The owner opens this cover overhead, without tools, to change two AA cells in a hanging winch. Millimetres from the case axis, Y up, Z from the case's back face.

The shell's rim is at Z=23, radius 40, flat at Y=38.4, wall 1.6. Hinge lugs with inner faces at Y=±5.2 take a 1.5×20 centre-grooved pin at X=−41.9, Z=19.5. On the right, a notch 9.1 wide runs down to Z=8. A bridge crosses it from Z=16 to 23, inner face X=40.3; below that a fingertip gets in. A stop stands at X=37.55, Z=11.

The cells, 14.3 across, lie along X at Y=±7.8, tops at Z=36.8, and must stay put in a 1 m parcel drop. The deck's rim reaches Z=24 at radius 38.2. The ceiling mount overhangs at Y=38.7. A label, 51×21.4×0.2 with 4.2 corners, goes on the front. About 5 N should free the latch. We need 60,000 a year.

Hinge knuckle, latch and cover can be one ABS moulding, so the hinge needs only a pin besides. The wall is 1.6 mm, and the front edge has a 7 mm radius.

The latch is a tongue 1.1 mm thick that reaches 14.5 mm past the seam. Its barb hooks under the bridge by about half a millimetre. Below the barb a raised pad shows in the window, so the finger presses near the tip, where the tongue is easiest to bend. The tip has 1.5 mm chamfers, because a cover that hangs from a side hinge arrives a little low.

The knuckle is 10 mm wide and grips the pin's grooved middle, while the ends turn in the lugs. Two ribs at X = ±15 end 0.4 mm from the cells: clear in use, but close enough to catch them in a drop. The label lies in a recess 0.3 mm deep, so its edge isn't picked at. The top stays at Y = 38.4, 0.3 mm under the mount's overhang.

The model, in CadQuery:

```python
"""Front cover."""

import math
import cadquery as cq

rib_draft = 0.5
pin_fit = 0.015
snap_play = 0.25  # behind a barb
root_r = 0.4  # at the foot of ribs and bosses
case_r, case_depth, seam_z, wall = 40, 42, 23, 1.6
flat_y = 38.4
cover_draft = 1.5
cover_edge_r = 7
label_w = 51
label_h = 21.4
label_r = 4.2
label_recess, label_gap = 0.3, 0.2
bridge_l, latch_window_l = 7, 8
tongue_w = 8.4
tongue_t = 1.1
tongue_lead = 1.5
barb, press_pad_x, press_pad_l = 0.75, 41.05, 4.4
barb_z = seam_z - bridge_l - snap_play
crest_z = barb_z - press_pad_l
notch_z = seam_z - bridge_l - latch_window_l
tip_z = notch_z + 0.5
hinge_x, hinge_z, knuckle_r = -41.9, 19.5, 1.8
knuckle_w = 10
hinge_pin_d = 1.5
deck_z = 20.5
deck_t = 1.5
floor_z = deck_z + deck_t
cell_d = 14.3
cell_pitch = 15.6
cell_z = floor_z + 0.5 + cell_d / 2
cradle_x = 15
keep_rib_t = 1.15


def slope(angle):
    return math.tan(math.radians(angle))


def case_half(depth, taper, edge_r, inset):
    """One half of the case as a solid, from the seam outward; with an inset, the room inside it."""
    high = depth - inset

    def section(start, reach):
        return [(start, 0), (reach, 0), (reach - high * slope(taper), high), (start, high)]

    drum = (
        cq.Workplane("XZ")
        .polyline(section(0, case_r - inset)).close()
        .revolve(360, (0, 0, 0), (0, 1, 0))
        .faces(">Z").edges().fillet(edge_r - inset)
    )
    flat = (
        cq.Workplane("YZ", origin=(-2 * case_r, 0, 0))
        .polyline(section(-2 * case_r, flat_y - inset)).close()
        .extrude(4 * case_r)
        .faces(">Z").edges(">Y").fillet(edge_r - inset)
    )
    return drum.intersect(flat)


def cover_body(inset=0):
    return case_half(case_depth - seam_z, cover_draft, cover_edge_r, inset).translate((0, 0, seam_z))


def drafted_slab(width, z, height):
    """A slab across the case, its sides drafted from the given width at z."""
    half = width / 2
    end = half - abs(height) * slope(rib_draft)
    return (
        cq.Workplane("YZ", origin=(-1.5 * case_r, 0, 0))
        .polyline([(-half, z), (half, z), (end, z + height), (-end, z + height)]).close()
        .extrude(3 * case_r)
    )


# Hinge knuckle
rise = seam_z - hinge_z
knuckle_section = (
    cq.Sketch()
    .circle(knuckle_r)
    .polygon([(knuckle_r, 0), (knuckle_r + 0.05, rise), (3, rise), (3, rise + 6.5),
              (2.6, rise + 6.5), (0.15 - knuckle_r, 0.7), (knuckle_r, 0)])
    .clean()
)
knuckle = (
    cq.Workplane("XZ", origin=(hinge_x, knuckle_w, hinge_z))
    .placeSketch(knuckle_section)
    .extrude(2 * knuckle_w)
    .intersect(drafted_slab(knuckle_w, hinge_z - knuckle_r - 1, case_depth / 2))
)
pin_hole = (
    cq.Workplane("XZ", origin=(hinge_x, knuckle_w, hinge_z))
    .circle((hinge_pin_d - pin_fit) / 2)
    .extrude(2 * knuckle_w)
)
cover = knuckle.cut(pin_hole).union(cover_body()).cut(cover_body(wall))

# Tongue of the latch, with its barb and press pad; its tip is chamfered to find the notch
tongue = (
    cq.Workplane("XZ", origin=(0, tongue_w, 0))
    .polyline([(case_r - tongue_t, seam_z + 4), (case_r - tongue_t, seam_z), (case_r - tongue_t + 0.14, tip_z),
               (case_r - 0.3, tip_z), (press_pad_x, crest_z), (case_r + barb, barb_z), (case_r + 0.09, barb_z),
               (case_r + 0.02, seam_z), (case_r - 0.5, seam_z + 4)]).close()
    .extrude(2 * tongue_w)
)
point = tongue_w / 2 - tongue_lead
lead = (
    cq.Workplane("YZ")
    .polyline([(-point, tip_z), (point, tip_z), (point + case_depth / 2, tip_z + 3 * case_depth / 4),
               (-point - case_depth / 2, tip_z + 3 * case_depth / 4)]).close()
    .extrude(2 * case_r)
)
tongue = tongue.intersect(lead).intersect(drafted_slab(tongue_w + 0.1, seam_z + 5, -case_depth / 2))
cover = cover.union(tongue)

label = (
    cq.Workplane("XY", origin=(0, 0, case_depth - label_recess))
    .rect(label_w + 2 * label_gap, label_h + 2 * label_gap)
    .extrude(label_recess)
    .edges("|Z").fillet(label_r + label_gap)
)
cover = cover.cut(label)

# Ribs that keep the cells in their bay
ceiling_z = case_depth - wall
ribs = (
    cq.Workplane(cq.Plane((0, 0, ceiling_z), (1, 0, 0), (0, 0, -1)))
    .rarray(2 * cradle_x, 1, 2, 1)
    .rect(keep_rib_t, 2 * cell_pitch - 6)
    .extrude(ceiling_z - (cell_z + cell_d / 2 + 0.4), taper=rib_draft)
)
rib_feet = cq.selectors.BoxSelector(
    (-cradle_x - keep_rib_t, -cell_pitch, ceiling_z - 0.1),
    (cradle_x + keep_rib_t, cell_pitch, ceiling_z + 0.1),
    boundingbox=True,
)
cover = cover.union(ribs).edges(rib_feet).fillet(root_r)

result = cover
```
